- The gripping surface on each fingertip of a prosthetic hand.
- Seat: a flat on the finger's plastic shell, about 19.5 mm long, which rounds off over its last 5 mm toward the tip. The finger is 11 to 13 mm wide there, but its gripping side is rounded, so the flat itself is only about 8.2 mm wide over the first 3 mm from the root, and widens to about 10 mm at 8 mm from the root. The flat is the same on all four fingers.
- The pad is bonded to that flat.
- Loads: 12 N in a working grip, 32 N pressed at most, 44 N sideways.
- It touches skin grease, food and household oils.
- It must not catch on pockets or sleeves.
- 2,400 a year: four a hand, 600 hands.

Oil and grease decide the rubber: nitrile (NBR) keeps its grip and its size where natural rubber swells. At 2,400 a year one shape for all four fingers pays, so I make the pad to the common flat and press it in a two-part mould.

It is 19 mm long and 9.8 mm wide at most, and narrows to 9.5 mm where the tip starts to round off, as the finger does. The back is plain and flat for bonding. With roughly 160 mm² of contact, the 44 N sideways load is 44 / 160 = 0.3 MPa of shear in the bond.

The crown rises to 2.6 mm, enough to give round an edge without letting the object roll. Both ends round down almost to the flat, over 3.5 mm at the root and 4.5 mm at the tip, so only about 0.4 mm of step is left there for cloth to catch and peel.

The sides near the root follow the flat for the same need. A pad 10 mm wide all along would be wider than the flat from about 1.5 to 8 mm from its root end, and overhang it by up to 0.8 mm a side: a loose lip that a pocket or sleeve can catch. So the pad is no wider than 8 mm over its first 3.5 mm, and widens smoothly from there to 9.8 mm at 8 mm from the root. That keeps its edges about 0.1 mm or more inside the flat's.

The part in CadQuery (millimetres):

```python
"""Tip pad.

Its back, which is bonded to the flat, lies on y = 0 and the crown faces +y; z runs from the root end to the tip.
"""

import math
import cadquery as cq

DRAFT = 1
PAD_L = 19
PAD_ROWS = [(0, -4, 4, 2.3), (3.5, -4, 4, 2.5), (8, -4.9, 4.9, 2.6), (PAD_L, -4.6, 4.6, 2.6)]  # z, both sides, height; narrow at the root, to stay on the flat


def sin(a):
    return math.sin(math.radians(a))


def cos(a):
    return math.cos(math.radians(a))


def tan(a):
    return math.tan(math.radians(a))


def between(rows, x):
    """The row at x, on curves that pass through the given rows and never overshoot them."""
    k = min(max(sum(r[0] <= x for r in rows) - 1, 0), len(rows) - 2)
    rate = lambda i, j: (rows[i + 1][j] - rows[i][j]) / (rows[i + 1][0] - rows[i][0])

    def slope(i, j):
        p, q = rate(max(i - 1, 0), j), rate(min(i, len(rows) - 2), j)
        return 2 * p * q / (p + q) if p * q > 0 else 0

    h = rows[k + 1][0] - rows[k][0]
    t = min(max((x - rows[k][0]) / h, 0), 1)
    return [(1 + 2 * t) * (1 - t) ** 2 * rows[k][j] + t * (1 - t) ** 2 * h * slope(k, j) + t * t * (3 - 2 * t) * rows[k + 1][j] + t * t * (t - 1) * h * slope(k + 1, j) for j in range(1, len(rows[0]))]


def steps(start, end, count):
    return [start + (end - start) * k / (count - 1) for k in range(count)]


def smooth(points):
    return cq.Edge.makeSpline(points, parameters=list(range(len(points))))


def lofted(rings):
    """A solid through open rings of points, each shut by a straight line."""
    return cq.Solid.makeLoft([cq.Wire.assembleEdges([smooth(r), cq.Edge.makeLine(r[-1], r[0])]) for r in rings])


def along(points, fractions):
    """Points at the given fractions of a finely divided line."""
    run = [0]
    for a, b in zip(points, points[1:]):
        run.append(run[-1] + (b - a).Length)
    spots = [(min(sum(r <= f * run[-1] for r in run), len(run) - 1) - 1, f * run[-1]) for f in fractions]
    return [points[i] + (points[i + 1] - points[i]) * ((s - run[i]) / (run[i + 1] - run[i])) for i, s in spots]


def full(angle, n):
    """A point of a superellipse: n = 2 is a circle, 4 nearly a square."""
    r = (abs(cos(angle)) ** n + abs(sin(angle)) ** n) ** (-1 / n)
    return r * cos(angle), r * sin(angle)


def arch(z, x0, x1, high, n):
    """Half a section at z, from x1 to x0 on the plane y = 0, with draft on both flanks."""
    fine = []
    for angle in steps(0, 180, 121):
        u, v = full(angle, n)
        fine.append(cq.Vector((x0 + x1) / 2 + u * ((x1 - x0) / 2 - tan(2 * DRAFT) * high * v), high * v, z))
    return along(fine, steps(0, 1, 15))


def half_body(rows, n, dome, heel, count):
    """A half body through rows (z, x0, x1, height); dome and heel round off its two ends."""
    z0, z1, rings = rows[0][0], rows[-1][0], []
    cap = [(1 - cos(a), sin(a)) for a in (10, 24, 38, 52, 66, 79)]
    stations = [(z0 + heel * d, f) for d, f in cap] + [(z, 1) for z in steps(z0 + heel, z1 - dome, count)] + [(z1 - dome * d, f) for d, f in cap[::-1]]
    for z, f in stations:
        x0, x1, high = between(rows, z)
        rings.append(arch(z, (x0 + x1) / 2 - (x1 - x0) / 2 * f, (x0 + x1) / 2 + (x1 - x0) / 2 * f, high * f, n))
    return lofted(rings)


result = cq.Workplane(obj=half_body(PAD_ROWS, n=2.8, dome=4.5, heel=3.5, count=8))
```
